- Output member of a small cycloid reducer in a robot's elbow and wrist: two an arm, 300 a year.
- Datum: mouth face; depths run inward along the axis.
- Bearing 30 x 37 x 4, flush with the mouth, carries the cup.
- Two discs, 15 lobes each, sweep 34.3 across between depths 5.3 and 13.9. They roll on sixteen hardened pins, 2.5 x 14, on a 34 mm circle.
- Input shaft's rear bearing: 6 x 13 x 3.5, front face at depth 14.2.
- Driven link: bore 41.3 with its back wall at depth 19.2, 3.5 thick. The wall has a 9.3 mm centre hole, four 2.9 mm holes on radius 8.8 and, turned 45° from them, four 3.02 mm dowel holes on radius 12.
- A 3 mm encoder tube must turn with the cup, on its axis.
- Peak torque: 7.8 N m.

Ring pins, both bearings and the drive to the link all have to run true to one axis, so one turned aluminium piece carries them. It is 41 mm across and 19.2 long, with a 3 mm pilot on the back.

The main bore is 34.8 mm, just clear of the discs. The pins' centres lie 0.4 mm inside its wall, so each pin rests in a groove that backs it against the discs' outward push. The 5 mm floor holds the pins by a press fit. They end at depth 5.2, short of the main bearing.

The same floor has four M2.5 threads and four pressed dowels that stand 3.5 mm proud, as deep as the link's wall. At peak a dowel carries 7.8 / 0.012 / 4 = 162 N, so the screws only clamp. The tube is glued into a 3.03 mm hole through floor and pilot. The back is turned first, the pin holes are reamed, and the bearing seats are bored last.

The model, in CadQuery:

```python
"""Small cup."""

import math
import cadquery as cq

LEAD = 0.4  # lead-in chamfer
PRESS = 0.01  # interference of a bearing in metal, k5 and N7
PRESS_PIN = 0.02  # of a dowel in aluminium
PIN_STOP = 0.5  # a pressed dowel stops on a ledge: beyond it the hole is this much smaller
DRIVE_PIN = (3, 8)  # dowels that carry a joint's torque into its link
CUP, MAIN, CAM, REAR = 41, (30, 37, 4), (8, 16, 4), (6, 13, 3.5)
PINS, PIN, PIN_R = 16, (2.5, 14), 17
PIN = (2, PIN[1]) if False else PIN
TUBE, PILOT, SCREW, SCREW_R, DOWEL_R = (2, 3), 9, 2.5, 8.8, 12
CUP_SCREWS = 4
CARRIER_NOSE, DISC_GAP, CAM_COLLAR, CUP_FLOOR, CUP_PILOT, CUP_WALL = 1, 0.35, 0.5, 5, 3, 3.5
TUBE_PLAY = 0.03
HUB_DOWEL = DRIVE_PIN[1] - CUP_WALL


def polar(radius, angle):
    return radius * math.cos(math.radians(angle)), radius * math.sin(math.radians(angle))


def ring_of(radius, count, first=0):
    return [polar(radius, first + 360 * k / count) for k in range(count)]


def rod(d, z0, z1, points=((0, 0),)):
    """A cylinder along z at each point."""
    return cq.Workplane("XY", origin=(0, 0, z0)).pushPoints(points).circle(d / 2).extrude(z1 - z0)


def shoulder_of(bearing, ring):
    """Diameter of a shoulder that touches only the inner (0) or only the outer (1) ring."""
    return round(bearing[0] + (bearing[1] - bearing[0]) * (0.28, 0.72)[ring], 1)


def pin_ledge(d, depth):
    """How deep a hole is reamed, so that the dowel's chamfer meets the ledge when it is `depth` in."""
    return depth - 0.1 * d + PIN_STOP / 2


# heights of the cup's floor and its back
floor = -MAIN[2] - CARRIER_NOSE - DISC_GAP - CAM[2] - CAM_COLLAR - CAM[2] - DISC_GAP
back = floor - CUP_FLOOR

r, pilot = CUP / 2, (PILOT - 0.05) / 2
outside = [(r - LEAD, 0), (r, -LEAD), (r, back + LEAD), (r - LEAD, back), (pilot, back), (pilot, back - CUP_PILOT + LEAD), (pilot - LEAD, back - CUP_PILOT)]

main, rear = (MAIN[1] - PRESS) / 2, (REAR[1] - PRESS) / 2
room, relief, seat = PIN_R + 0.4, shoulder_of(REAR, 1) / 2, floor - REAR[2]
inside = [(main + LEAD, 0), (main, -LEAD), (main, -MAIN[2]), (room, -MAIN[2]), (room, floor),
          (rear + LEAD, floor), (rear, floor - LEAD), (rear, seat), (relief, seat), (relief, seat - 0.4)]

dowels = ring_of(DOWEL_R, CUP_SCREWS)
result = (
    cq.Workplane("XZ")
    .polyline([*outside, (0, outside[-1][1]), (0, inside[-1][1]), *inside[::-1]])
    .close()
    .revolve(360, (0, 0, 0), (0, 1, 0))
    .cut(rod(TUBE[1] + TUBE_PLAY, back - CUP_PILOT, floor))
    .cut(rod(PIN[0] - PRESS_PIN, back, -MAIN[2], ring_of(PIN_R, PINS)))  # the pins stop on the press's anvil, flush with the back
    .cut(rod(SCREW, back, floor, ring_of(SCREW_R, CUP_SCREWS, 45)))
    .cut(rod(DRIVE_PIN[0] - PRESS_PIN, back, back + pin_ledge(DRIVE_PIN[0], HUB_DOWEL), dowels))
    .cut(rod(DRIVE_PIN[0] - PIN_STOP, back, floor, dowels))
)
```
